In a carton gripper one jaw moves and the other stands still. This part holds the still one at the right distance for a given carton width, and is exchanged when a customer's carton changes. 300 a year for the first width.

Take the jaw plate's back as datum. An M12 screw comes through the jaw there and enters the part by 18 mm. A bracket's inner face is at 74 mm; the bracket is 20 mm thick and has a 26 mm hole in line with the screw. A second M12 screw, with a 35 mm washer, comes from the bracket's far side, and reaches back to 59 mm.

The clamping cylinder presses the jaw against the part with 2.5 kN. The jaw runs on its own guides. Nothing else stands within 40 mm of the axis. It travels with the arm.

A round spacer with a thread in each end can be exchanged by undoing two screws, and another carton width only means another length on the same lathe program.

It is 6061-T6 bar, 38 mm in diameter and 74 mm long between jaw and bracket. A 25.8 mm spigot enters the bracket's hole and centres it. The spigot is 19 mm long, 1 mm less than the bracket's thickness, so the washer clamps the bracket and not the spigot's end.

The shoulder round the spigot has about 610 mm², and 2.5 kN presses on it with 4 MPa. Strength isn't the issue; the diameter gives a broad, square seat at both ends.

Aluminium threads want length. The jaw's end is tapped 24 mm deep for 18 mm of screw, the other 38 mm deep for 34 mm. Between the two drillings about 20 mm of solid metal remains.

The part in OpenSCAD (millimetres):

```openscad
// Jaw stay. Sets the far jaw for the carton's width

$fn = 96;

JAW_T = 10;
PAD_T = 6;
HANGER = [140, 200, 20, 100];
HANGER_Y = 290;
RAM_ROD = 25;
STAY_D = 38;
STAY_THREADS = [24, 38];
CARTON = [335, 360, 365];
THREAD = 12;
PITCH = 1.75;
TAP_DRILL = 10.3;
JAW_Y = CARTON[1] / 2 + PAD_T;
eps = 0.01;

length = HANGER_Y - HANGER[2] - JAW_Y - JAW_T;
spigot = RAM_ROD + 0.8;
end = length + HANGER[2] - 1;

// Hole down from the plane z = 0.
module drill(d, depth) {
    translate([0, 0, -depth])
        cylinder(d = d, h = depth + eps);
}

// Blind thread, drilled three pitches deeper.
module tap(depth) {
    drill(THREAD, depth);
    drill(TAP_DRILL, depth + 3 * PITCH);
}

// Revolves a profile of [diameter, z] about z.
module turned(points) {
    rotate_extrude()
        polygon([for (p = points) [p[0] / 2, p[1]]]);
}

difference() {
    turned([
        [0, 0], [STAY_D - 1, 0], [STAY_D, 0.5], [STAY_D, length],
        [spigot, length], [spigot, end - 1], [spigot - 2, end], [0, end]
    ]);
    rotate([180, 0, 0])
        tap(STAY_THREADS[0]);
    translate([0, 0, end])
        tap(STAY_THREADS[1]);
}
```
